- Holds an aiming camera beside a robot's wrist so that it looks forward along it.
- Datum: top face of the wrist tube, z = 0; x along the wrist, y across from its centreline.
- The tube is 90 wide, with two M4 threads through its 4 mm wall at x = ±12, y = −30.
- Camera: 130 g, 42 across at its hood, axis 25 above its foot. The foot is 18 across, with an M6 stud 6 long.
- Farther forward a housing fills y = ±42 up to z = 44, with another camera on top; the view must pass it on the −y side.
- Knocks of 50 N on the camera.
- Rain and mud; 100 a year.

The view decides the layout. With the camera's axis at y = −72, its 42 mm hood ends at −51 and clears the housing's side by 9 mm. A flat plate reaches that far, so nothing needs bending: I laser it from 6 mm 6061-T6, 40 × 65 mm with 6 mm corners.

The thickness comes from the stud and its nut. In a plain tapped hole the stud would run tight at a chance heading, up to half a turn from forward. Shims under the foot are too coarse to bring it round: one turn is 1 mm, so a 0.1 mm shim turns the camera by 36°. Instead the stud passes through a 6.6 mm hole, and a thin stainless M6 nut, 3.2 mm high, is tightened from below while the camera is held looking forward. A counterbore 16 mm wide and 3.2 mm deep takes the nut and a socket. It leaves 2.8 mm of plate under the foot, so plate and nut use all 6 mm of the stud and nothing stands out below. Threadlocker on the nut keeps it tight through knocks.

The plate overlaps the tube by 24 mm, enough for the two M4 screws in 4.5 mm holes. A 50 N knock acts 42 mm from them. Across the holes 31 mm of width is left, so the stress is 2,100 / 186 = 11 MPa.

CAD program (FreeCAD, mm):

```python
"""Camera mount."""

import FreeCAD as App
import Part
from FreeCAD import Vector

CLEAR = {2: 2.4, 3: 3.4, 4: 4.5, 5: 5.5, 6: 6.6, 8: 9, 10: 11}

SIGHT_OUT = 72
SIGHT_T = 6
SIGHT_SCREWS = [(-12, -30), (12, -30)]
SIGHT_NUT = (16, 3.2)  # counterbore for a thin M6 nut and its socket: diameter and depth


def drill(shape, points, d, depth):
    return shape.cut([Part.makeCylinder(d / 2, depth, Vector(x, y, 0)) for x, y in points])


def block(x0, x1, y0, y1, z0, z1, r):
    box = Part.makeBox(x1 - x0, y1 - y0, z1 - z0, Vector(x0, y0, z0))
    upright = [e for e in box.Edges if e.BoundBox.ZLength > (z1 - z0) / 2]
    return box.makeFillet(r, upright)


p = block(-20, 20, -SIGHT_OUT - 14, -21, 0, SIGHT_T, 6)
p = drill(p, SIGHT_SCREWS, CLEAR[4], SIGHT_T)
p = drill(p, [(0, -SIGHT_OUT)], CLEAR[6], SIGHT_T)  # the camera turns freely until its nut is tight
p = drill(p, [(0, -SIGHT_OUT)], *SIGHT_NUT)  # nut goes on with threadlocker

result = p
Part.show(result)
```
